Customers replace the side brushes of a floor robot by hand, and this is the brush's centre: 400,000 a year, plus spares. Heights are from the floor. The spindle above it ends at 6.5 mm, is 9.2 mm across there, and has a 5 mm square socket up to 12.9 mm. Each socket wall has a window 2.6 mm wide, from 10.9 to 12.7 mm. The hub must click in and pull off without tools. It turns at 109 rpm with about 4 mN m, in a recess 34 mm across whose roof is at 14.8 mm. Six bought tufts of bristle, 2.1 mm thick at the root and each stapled into its hole, must leave the hub at 5 mm height and slope down 12 degrees to the floor. Expect hair, grit and damp.

A click that works many times by hand calls for a tough, springy plastic, so the hub is moulded in polypropylene. That also lets the staples bite.

A 4.8 mm square peg takes the torque. A slot splits it into two prongs, about 1.1 mm thick and 8.3 mm long. Each barb passes the socket's wall by 0.45 mm, which strains the prong by 1.5 x 1.1 x 0.45 / 7.3² = 1.4%. The barbs slope on both sides, so a pull frees them. Two pads seat the spindle at 6.5 mm.

The rim is 22 mm across and nearly 4 mm thick, which gives the tufts depth. Their six 2 mm holes are drilled after moulding, because the sloping holes would need six more slides. Two notches in the rim let slides reach the barbs. The underside stays 2 mm off the floor.

The model, in FreeCAD:

```python
"""Brush hub."""

import FreeCAD as App
import Part
from FreeCAD import Vector
from math import radians, tan

DRAFT = 1
CORE_DRAFT = 0.6
PLAY = 0.2
TUFTS = 6
TUFT_D = 2
TUFT_Z = 5
TUFT_DROOP = 12
SPINDLE_Z = 6.5
SOCKET = 5
HUB_D = 22
HUB_WEB_Z, HUB_TOP, DETENT_Z, DETENT_W, DETENT_BITE = 4.2, 8, 10.9, 2, 0.45

X, Y, Z = Vector(1, 0, 0), Vector(0, 1, 0), Vector(0, 0, 1)


def lean(height, angle=DRAFT):
    """How far a drafted wall moves over its height."""
    return height * tan(radians(angle))


def outline(*points):
    """A polygonal face."""
    return Part.Face(Part.makePolygon([*points, points[0]]))


def drafted_block(length, width, height, angle=DRAFT):
    """A block centred on the origin that narrows from z = 0 to its height."""
    sections = []
    for z, inset in ((0, 0), (height, lean(abs(height), angle))):
        x, y = length / 2 - inset, width / 2 - inset
        sections.append(Part.makePolygon([Vector(-x, -y, z), Vector(x, -y, z), Vector(x, y, z), Vector(-x, y, z), Vector(-x, -y, z)]))
    return Part.makeLoft(sections, True, True)


def square_peg(size, root, tip):
    """The square peg by which a brush pushes into its spindle; size is its width at SPINDLE_Z."""
    sections = []
    for z in (root, tip):
        side = size - 2 * lean(z - SPINDLE_Z, CORE_DRAFT)
        centres = [(1.7, 1.7), (-1.7, 1.7), (-1.7, -1.7), (1.7, -1.7)]
        arcs = [Part.makeCircle(side / 2 - 1.7, Vector(x, y, z), Z, 90 * k, 90 * k + 90) for k, (x, y) in enumerate(centres)]
        edges = []
        for k, arc in enumerate(arcs):
            following = arcs[(k + 1) % 4]
            edges += [arc, Part.makeLine(arc.Vertexes[-1].Point, following.Vertexes[0].Point)]
        sections.append(Part.Wire(edges))
    return Part.makeLoft(sections, True, True)


def tuft_places():
    """Origin on the hub's rim, x along the bristles."""
    rim = App.Placement(Vector(HUB_D / 2, 0, TUFT_Z), App.Rotation(Y, TUFT_DROOP))
    return [App.Placement(Vector(), App.Rotation(Z, 360 * k / TUFTS)) * rim for k in range(TUFTS)]


def hub_notches():
    """Ways through the hub's rim for the slides that form its barbs."""
    notches = []
    for side in (-1, 1):
        notch = drafted_block(DETENT_W + 0.4, DETENT_Z + 0.7 - HUB_WEB_Z, 28, -DRAFT)
        notch.Placement = App.Placement(Vector(0, side * 2, (HUB_WEB_Z + DETENT_Z + 0.7) / 2), App.Rotation(X, -90 * side))
        notches.append(notch)
    return notches


def brush_hub_blank():
    r, tip, face = HUB_D / 2, SPINDLE_Z + 6, SOCKET / 2 - 0.3
    crest = SOCKET / 2 - 0.05 + DETENT_BITE

    # two sprung prongs that click into the spindle
    peg = square_peg(SOCKET - PLAY, HUB_WEB_Z - 0.5, tip)
    slot = drafted_block(SOCKET + 2, 2.7, HUB_WEB_Z - tip, CORE_DRAFT)
    slot.translate(Vector(0, 0, tip))
    peg = peg.cut(slot)
    x = -DETENT_W / 2
    barb = outline(
        Vector(x, face, DETENT_Z - 0.15),
        Vector(x, crest, DETENT_Z + 0.5),
        Vector(x, crest, DETENT_Z + 0.7),
        Vector(x, face, tip),
    ).extrude(Vector(DETENT_W, 0, 0))
    peg = peg.multiFuse([barb, barb.mirror(Vector(), Y)]).removeSplitter()

    hub = outline(
        Vector(0, 0, 2.6),
        Vector(6, 0, 2.6),
        Vector(6.6, 0, 2),
        Vector(r - 0.1, 0, 2),
        Vector(r, 0, HUB_TOP),
        Vector(7.2, 0, HUB_TOP),
        Vector(7, 0, HUB_WEB_Z),
        Vector(0, 0, HUB_WEB_Z),
    ).revolve(Vector(), Z, 360)
    bottom_rim = [e for e in hub.Edges if isinstance(e.Curve, Part.Circle) and e.Curve.Radius > 10 and e.Curve.Center.z < 3]
    hub = hub.makeFillet(1, bottom_rim)
    hub = hub.cut(hub_notches())

    # pads on which the spindle seats
    pads = []
    for x in (-3.8, 3.8):
        pad = drafted_block(1.3, 3, SPINDLE_Z - HUB_WEB_Z)
        pad.translate(Vector(x, 0, HUB_WEB_Z))
        pads.append(pad)
    return hub.multiFuse([peg, *pads]).removeSplitter()


tuft = Part.makeCylinder(TUFT_D / 2, 5, Vector(-1.7 - 5 / 2, 0, 0), X)
hub = brush_hub_blank().cut([tuft.transformed(place.toMatrix()) for place in tuft_places()])

result = hub.removeSplitter()
Part.show(result)
```
